Four identical arms carry the motors of a 43 g folding quadcopter, two folding clockwise and two anticlockwise. Measure from the pivot axis and the floor. The arm swings 117 degrees between lugs at z 9.3 and 16, round a fixed 6 mm sleeve that reaches down to z 11.5. The sleeve has V-notches 94 degrees either side of the arm's line at both end positions. The motor, 7 mm in diameter and 16 mm long with a 0.8 mm shaft, stands upright 18 mm out with its top at z 22.6; the propeller hub starts at z 24. A cover closes the arm from below at z 11.5, with a 1.4 mm screw 9.5 mm out. Two 0.6 mm leads run to the pivot. A wall guard with two hooked jaws and a 2 mm key clips round the motor's housing between z 11.55 and 15.1. The arm must stay open against 2 mN m but give way before a knock of more than about 2 N, 18 mm to the side of the pivot, breaks it. 800,000 a year are needed.

The arm must be strut, motor mount and click spring at once. Nylon 6 suits this, because it survives being bent at every fold. The shape is symmetric about its length, so one mould serves both folding directions.

Two leaves, about 0.7 to 1 mm thick, reach past the pivot and pinch the sleeve. Their teeth climb 0.28 mm to leave a notch and stay pressed by 0.12 mm when seated, so the open arm doesn't rattle. Slits 0.5 mm wide separate the leaves from a stiff neck, whose saddle bears on the sleeve.

The beam is an open channel 6.5 mm wide with 0.8 mm walls. The leads are pressed in between the screw boss and two keepers. In the pod, three crush ribs grip the can despite its tolerance, and a lip above takes the thrust. Sloped shoulders and a slot outside hold the guard.

The part in CadQuery (millimetres):

```python
"""Arm."""

import math
import cadquery as cq

DRAFT = 1.0
SMOOTH = "smooth"  # an outline runs through such a point without a corner
ARM_LENGTH = 18
LUG_FLOOR = 9.3
DECK = 16
END_PLAY = 0.05  # over and under an arm
ARM_BOTTOM, ARM_SEAM, ARM_TOP = LUG_FLOOR + END_PLAY, 11.5, DECK - END_PLAY
SMALL_SCREW = (1.4, 4, 2.7, 1.15, 1.1, 1.6)
SMALL_PILOT = SMALL_SCREW[4]
LEAD_D = 0.6
ARM_HALF, ARM_WALL = 3.25, 0.8
SLIT_END, SLIT_IN, SLIT_OUT = 5.4, 1.75, 2.25
NECK_RIB = 1.2
SLEEVE_R, SADDLE_PLAY = 3, 0.05
CLICK_ANGLE, CLICK_R, CLICK_FLANK = 94, 0.35, 50  # a tooth's place and its nose; the slope of a notch's flanks
CLICK_LIFT, PRELOAD = 0.28, 0.12  # how far a tooth climbs out of its notch, and how far it stays pressed in it
LEAF_OUTSIDE = [(4.3, ARM_HALF), (2.9, 3.1), (1, 3.7), (-0.9, 3.8)]  # from root to tip
LEAF_INSIDE = [(-0.9, 3.05), (0.7, 3.03), (1.7, 2.65, SMOOTH), (2.9, SLIT_OUT)]  # and back
COVER_SCREW_X, COVER_BOSS_TOP, COVER_BOSS_R = 9.5, ARM_BOTTOM + 1, 1.4
POD_R, POD_RING_R, POD_MOUTH_R = 4.4, 5.0, 2.3
POD_TOP, POD_RING, POD_EDGE = 23.4, 0.8, 0.6
CHEEK_R, CHEEK_HALF, CHEEK_TOP = 4.6, 3.3, 22.2  # the raised panel on each side of a pod
GUSSET_Y, GUSSET_REACH, GUSSET = 2.1, 5.8, 0.7
SHOULDER_X, SHOULDER_SLOPE = -1.9, 55  # the guard's hooks catch behind a shoulder on each side of the pod
KEY_HALF, KEY_PLAY = 1, 0.03  # the guard's key, and its play on each side in the pod's slot
MOTOR_D = 7
BORE_R = MOTOR_D / 2 + 0.1
CRUSH_RIB = 0.45
CRUSH = 0.2


def lean(height, degrees=DRAFT):
    return abs(height) * math.tan(math.radians(degrees))


def polar(radius, degrees):
    return radius * math.cos(math.radians(degrees)), radius * math.sin(math.radians(degrees))


def both_sides(half):
    return [*half, *((p[0], -p[1], *p[2:]) for p in reversed(half) if p[1])]


def rectangle(x0, x1, y0, y1):
    return [(x0, y0), (x1, y0), (x1, y1), (x0, y1)]


def outline(points, inset, z):
    """A closed outline at height z, drawn in by inset: lines between corners, arcs through the smooth points."""
    first = next(k for k, p in enumerate(points) if len(p) == 2)
    points = points[first:] + points[:first]
    flat = [cq.Vector(p[0], p[1], z) for p in points]
    sides = [(b - a).normalized() for a, b in zip(flat, flat[1:] + flat[:1])]
    inward = cq.Vector(0, 0, math.copysign(1, sum(a.cross(b).z for a, b in zip(flat, flat[1:] + flat[:1]))))
    moved = [p + inward.cross(a + b) * (inset / (1 + a.dot(b))) for p, a, b in zip(flat, sides[-1:] + sides, sides)]
    corners, edges = [k for k, p in enumerate(points) if len(p) == 2] + [len(points)], []
    for a, b in zip(corners, corners[1:]):
        run = (moved + moved[:1])[a:b + 1]
        edges.append(cq.Edge.makeLine(*run) if len(run) == 2 else cq.Edge.makeThreePointArc(*run))
    return cq.Wire.assembleEdges(edges)


def prism(points, z0, z1, draft=DRAFT):
    """The outline from z0 to z1, narrowing toward z1 by the draft."""
    foot = outline(points, 0, z0)
    if draft:
        solid = cq.Solid.makeLoft([foot, outline(points, lean(z1 - z0, draft), z1)], True)
    else:
        solid = cq.Solid.extrudeLinear(foot, [], cq.Vector(0, 0, z1 - z0))
    return cq.Workplane(obj=solid)


def post(x, y, radius, z0, z1, draft=DRAFT):
    """A round boss, pin or hole from z0 to z1, narrowing toward z1."""
    base = cq.Plane((x, y, z0), (1, 0, 0), (0, 0, z1 - z0))
    if not draft:
        return cq.Workplane(base).circle(radius).extrude(abs(z1 - z0))
    cone = cq.Solid.makeCone(radius, radius - lean(z1 - z0, draft), abs(z1 - z0))
    return cq.Workplane(obj=cone.moved(cq.Location(base)))


def lead_in(x, y, radius, z, way, size=0.25):
    """The chamfer at the mouth of a hole that runs from z up (way 1) or down (-1)."""
    return post(x, y, radius + size, z, z + way * (size + 0.1), 45)


def ring(profile):
    """A profile of (radius, height) revolved about the upright axis."""
    return cq.Workplane("XZ").polyline(profile).close().revolve(360, (0, 0), (0, 1))


def pod_bore():
    """The motor's room in the pod, open below."""
    return post(ARM_LENGTH, 0, BORE_R + lean(POD_TOP - ARM_WALL - ARM_SEAM, 0.6), ARM_SEAM, POD_TOP - ARM_WALL, 0.6)


def tooth():
    """On a leaf that is not yet spread: a round nose toward the pivot, and flanks steeper than the notch's."""
    centre = SLEEVE_R - CLICK_LIFT - PRELOAD + CLICK_R
    x, y = polar(CLICK_R, CLICK_FLANK + 15)
    plan = both_sides([(centre - CLICK_R, 0, SMOOTH), (centre - x, y), (SLEEVE_R + 0.3, y + 0.22)])
    return prism(plan, ARM_TOP, ARM_SEAM, 0).rotate((0, 0, 0), (0, 0, 1), CLICK_ANGLE)


def shoulder(y):
    """The point at y on the slope that a guard's hook bears on, from the pod's axis."""
    return SHOULDER_X - (POD_R - y) / math.tan(math.radians(SHOULDER_SLOPE)), y


def make_arm():
    ceiling, groove_top, slit = ARM_TOP - ARM_WALL, ARM_TOP - POD_RING, SLIT_OUT - SLIT_IN
    leaf = [(SLIT_END + 0.5, SLIT_OUT), (SLIT_END + 0.5, ARM_HALF), *LEAF_OUTSIDE, *LEAF_INSIDE]
    clip_seat = both_sides([(POD_R, 0, SMOOTH), (0, POD_R), shoulder(POD_R), shoulder(3.6), (-3.2, ARM_HALF - 0.1)])
    pod = (
        ring([(0, groove_top), (POD_RING_R, groove_top), (POD_RING_R, ARM_TOP), (POD_R + 0.03, ARM_TOP), (POD_R - 0.05, POD_TOP), (0, POD_TOP)])
        .edges("%CIRCLE").edges(">Z").fillet(POD_EDGE)
        .union(prism(clip_seat, groove_top, ARM_SEAM, 0.6))
    )
    cheeks = (
        ring([(0, ARM_TOP), (CHEEK_R, ARM_TOP), (CHEEK_R - 0.07, CHEEK_TOP - 0.4), (POD_R - 0.2, CHEEK_TOP), (0, CHEEK_TOP)])
        .intersect(prism(rectangle(-CHEEK_HALF, CHEEK_HALF, -POD_RING_R, POD_RING_R), ARM_TOP, POD_TOP))
    )
    # ends in a saddle that bears on the sleeve; its rib stands on the cover
    neck = (
        prism(rectangle(2, SLIT_END + 0.5, -SLIT_IN, SLIT_IN), ARM_TOP, ceiling, 0)
        .union(prism(rectangle(2, SLIT_END + 0.3, -NECK_RIB / 2, NECK_RIB / 2), ceiling, ARM_BOTTOM + ARM_WALL, 0.6))
        .cut(post(0, 0, SLEEVE_R + SADDLE_PLAY, ARM_TOP, ARM_BOTTOM, -0.6))
    )
    leaves = prism(leaf, ARM_TOP, ARM_SEAM, 0.6).union(tooth()).mirror("XZ", union=True)
    slit_ends = post(SLIT_END - slit / 2, SLIT_IN + slit / 2, slit / 2 + 0.01, ARM_TOP, ARM_SEAM, -0.6).mirror("XZ", union=True)
    arm = (
        prism(rectangle(SLIT_END - slit / 2, ARM_LENGTH, -ARM_HALF, ARM_HALF), ARM_TOP, ARM_SEAM, 0.6)
        .union(leaves)
        .union(neck)
        .union(pod.translate((ARM_LENGTH, 0, 0)))
        .union(cheeks.translate((ARM_LENGTH, 0, 0)))
        .cut(slit_ends)
    )
    for side in (1, -1):
        foot, head = ((ARM_LENGTH - reach, ARM_LENGTH - 3.2, side * GUSSET_Y - t / 2, side * GUSSET_Y + t / 2)
                      for reach, t in ((GUSSET_REACH, GUSSET + 0.15), (4.1, GUSSET)))
        gusset = cq.Solid.makeLoft([outline(rectangle(*foot), 0, ARM_TOP), outline(rectangle(*head), 0, POD_TOP - POD_EDGE)], True)
        arm = arm.union(cq.Workplane(obj=gusset))
    # Lead channel, motor seat and the slot for the guard's key
    arm = (
        arm.cut(prism(rectangle(SLIT_END + ARM_WALL, ARM_LENGTH - 1, -SLIT_OUT - 0.15, SLIT_OUT + 0.15), ARM_SEAM, ceiling, 0.6))
        .cut(pod_bore())
        .cut(post(ARM_LENGTH, 0, POD_MOUTH_R, POD_TOP, ARM_TOP, 0))
        .cut(lead_in(ARM_LENGTH, 0, BORE_R + 0.1, ARM_SEAM, 1, 0.15))
        .cut(prism(rectangle(ARM_LENGTH + 3, ARM_LENGTH + POD_RING_R, -KEY_HALF - KEY_PLAY, KEY_HALF + KEY_PLAY), groove_top, ARM_SEAM, -0.6))
    )
    for angle in (0, 120, 240):  # crush ribs
        x, y = polar((MOTOR_D - CRUSH) / 2 + CRUSH_RIB, angle)
        arm = (
            arm.union(post(ARM_LENGTH + x, y, CRUSH_RIB, POD_TOP - ARM_WALL, ARM_TOP + 1, 0))
            .union(post(ARM_LENGTH + x, y, CRUSH_RIB, ARM_TOP + 1, ARM_TOP, 15))
        )
    # Screw boss, and beside it the keepers: the leads are pressed in between the two before the cover goes on
    keepers = post(COVER_SCREW_X, COVER_BOSS_R + LEAD_D + 0.5, 0.55, ceiling, ARM_SEAM, 0.6).mirror("XZ", union=True)
    return (
        arm.union(post(COVER_SCREW_X, 0, COVER_BOSS_R, ceiling, COVER_BOSS_TOP, 0.6))
        .union(keepers)
        .cut(post(COVER_SCREW_X, 0, SMALL_PILOT / 2, COVER_BOSS_TOP, ceiling + 0.05, 0))
        .cut(lead_in(COVER_SCREW_X, 0, SMALL_PILOT / 2, COVER_BOSS_TOP, 1, 0.2))
    )


result = make_arm()
```
